The gearbox of our 1:10 truck drives a transfer case through a short jointed shaft. Design its main member, from the gearbox joint to the sliding end.

The joint centres are 70.2 mm apart, and each joint bends 8.7°. Measure from the gearbox joint. That joint has an 8 mm cube with a steel pin, 3.96 mm thick and 16 long, on which this member turns. The gearbox's own fork has ears 8.4 mm apart; this member's ears must pass between them sideways when the shaft is fitted.

At the far end a hexagonal slide, 10 mm across flats, comes in. Its tip is 48.2 mm from the gearbox joint and needs 1.5 mm of free travel inward. Its fork's body widens as a 45° cone, which leaves the hexagon's flats at 57.2 mm. The pins of both forks must be parallel.

Torque is 0.43 N m lasting and 1.0 N m peak, at 620 rpm, in dust. 30 a year.

This member has a fork at one end and a socket at the other, in one piece so that nothing can slip between them. The socket's hexagon is aligned with the fork's pin, which lets both joints work in phase and keeps the output speed even. But the slide goes in six ways, and only two set the pins parallel; 60° out, the output speed would swing by 2% either way. Sight along both forks when fitting the slide, and put a paint mark on both parts.

The ears decide the material. At 1.0 N m each takes 1.0 / 0.0127 = 79 N, and they can be only 7.6 mm wide to pass the other fork. Filament layers could split there, so it is PA12 from a powder printer. The pin holes are 4.2 mm, and the ears widen to 10.6 mm at the root.

The body is 15 mm thick and ends at 56.6 mm, just before the slide's fork widens. Its socket is 10.3 mm across flats and 9.9 mm deep. The slide enters by 8.4 mm and keeps its 1.5 mm of travel. At the hexagon's corners 1.5 mm of wall remains. A cone at the mouth, 12.4 mm across, guides the slide in and makes room for its fork's taper over that travel; the rest is solid.

CAD program (OpenSCAD, mm):

```openscad
// Upper cardan tube.

$fn = 96;
eps = 0.01;

PLAY = 0.2;
LEAD_IN = 0.4;
YOKE_D = 17;
YOKE_GAP = 8.4;
YOKE_EAR = 7.6;
THROAT = 7.5;
BIG_PIN = 4;
YOKE_LONG = 16.5;
EAR_NECK = 4.5;
EAR_ROOT = 10.6;
SLIDE = 10;
SLIDE_FROM = 13.6;
SLIDE_TO = 22;
PLUNGE = 1.5;
CARDAN_D = 15;
GEAR_X = [156, 191];
MODULE = 1;
SMALL_TEETH = 14;
LARGE_TEETH = 28;
CENTRES = MODULE * (SMALL_TEETH + LARGE_TEETH) / 2;
LAY = [-10, 133];
OUT_ANGLE = -73;
OUT = LAY + CENTRES * [cos(OUT_ANGLE), sin(OUT_ANGLE)];
DROP_X = [17, 53];
DROP_IN = 103;

STAND_OFF = YOKE_LONG + 0.3;
start = [GEAR_X[0] - STAND_OFF, OUT[0], OUT[1]];
end = [DROP_X[1] + STAND_OFF, 0, DROP_IN];
length = norm(end - start);
mouth = length - SLIDE_FROM;
lead_in = SLIDE / 2 + 1.2;

module hexagon(across_flats) {
    circle(d = across_flats / cos(30), $fn = 6);
}

module ear(end) {
    circle(d = YOKE_EAR);
    polygon([
        [YOKE_EAR / 2, 0], [YOKE_EAR / 2, EAR_NECK], [EAR_ROOT / 2, THROAT], [EAR_ROOT / 2, end],
        [-EAR_ROOT / 2, end], [-EAR_ROOT / 2, THROAT], [-YOKE_EAR / 2, EAR_NECK], [-YOKE_EAR / 2, 0]
    ]);
}

// The printed fork of a Hooke joint: its centre is the origin, its pin lies along X and its hub along Z.
module yoke_ears(pin, end) {
    difference() {
        union() {
            intersection() {
                rotate([90, 0, 90])
                    linear_extrude(YOKE_D + 2 * eps, center = true)
                        ear(end);
                translate([0, 0, -YOKE_EAR])
                    cylinder(d = YOKE_D, h = YOKE_EAR + end);
            }
            translate([0, 0, THROAT])
                cylinder(d = YOKE_D, h = end - THROAT);
        }
        translate([-YOKE_GAP / 2, -YOKE_D, -YOKE_EAR])
            cube([YOKE_GAP, 2 * YOKE_D, YOKE_EAR + THROAT]);
        rotate([0, 90, 0])
            cylinder(d = pin + PLAY, h = 2 * YOKE_D, center = true);
    }
}

module tube(from) {
    translate([0, 0, from])
        cylinder(d1 = YOKE_D, d2 = CARDAN_D, h = 1.5);
    translate([0, 0, from])
        cylinder(d = CARDAN_D, h = mouth - LEAD_IN - from);
    translate([0, 0, mouth - LEAD_IN])
        cylinder(r1 = CARDAN_D / 2, r2 = CARDAN_D / 2 - LEAD_IN, h = LEAD_IN);
}

difference() {
    union() {
        yoke_ears(BIG_PIN, THROAT + 4);
        tube(THROAT + 4);
    }
    translate([0, 0, length - SLIDE_TO - PLUNGE])
        linear_extrude(SLIDE_TO + PLUNGE - SLIDE_FROM + eps)
            hexagon(SLIDE + 0.3);
    translate([0, 0, mouth - lead_in])
        cylinder(r1 = 0, r2 = lead_in + eps, h = lead_in + eps);
}
```
